In a robot's shoulder a 15 mm shaft runs in two 6002 ball bearings whose facing sides are 25 mm apart, and a part between their inner rings must pass on the clamping force of an M15 × 1 locknut, which can reach 8 kN. The inner rings are 20.4 mm across, the housing round the part has a 28 mm bore and stands still while the part turns with the shaft, and ten are needed a year.

Without a solid path between the inner rings, the nut would push them toward each other and load the balls sideways. A plain sleeve gives that path. It is turned in free-cutting steel and blackened.

Its length is 25 mm, the distance between the rings. The bore is 15.2 mm, so it slides over the shaft and leaves the locating to the bearings. The outside is 20 mm, just under the rings' 20.4, so it touches only the inner rings and clears the still housing by 4 mm all round.

All edges are broken by 0.3 mm, so that no burr keeps the end faces off the rings. At the ends about 100 mm² is left, and 8 kN gives 80 MPa there, which this steel takes easily.

The model, in build123d:

```python
"""Shoulder spacer."""

from build123d import *

SHOULDER_BEARING = (15, 20.4, 32, 9)
BARREL_S = (-88, -45)


def outline(points, r=0, grow=0):
    """A polygon, with its corners rounded."""
    with BuildSketch() as s:
        make_face(Wire.make_polygon(points).edges())
        if grow:
            offset(amount=grow, kind=Kind.INTERSECTION)
        if r:
            fillet(s.vertices(), r)
    return s.sketch


def revolved(profile):
    """Revolves (radius, z) corners about z."""
    revolve(Plane.XZ * outline(profile), Axis.Z)


def sleeve(bore, outside, start, end, c=0.4):
    """The profile of a spacer, with its edges broken."""
    r, big = bore / 2, outside / 2
    return [(r + c, start), (big - c, start), (big, start + c), (big, end - c), (big - c, end), (r + c, end), (r, end - c), (r, start + c)]


SHOULDER_SPACER = sleeve(SHOULDER_BEARING[0] + 0.2, 20, BARREL_S[0] + SHOULDER_BEARING[3], BARREL_S[1] - SHOULDER_BEARING[3], 0.3)
profile = SHOULDER_SPACER

with BuildPart() as p:
    revolved(profile)

result = p.part
```
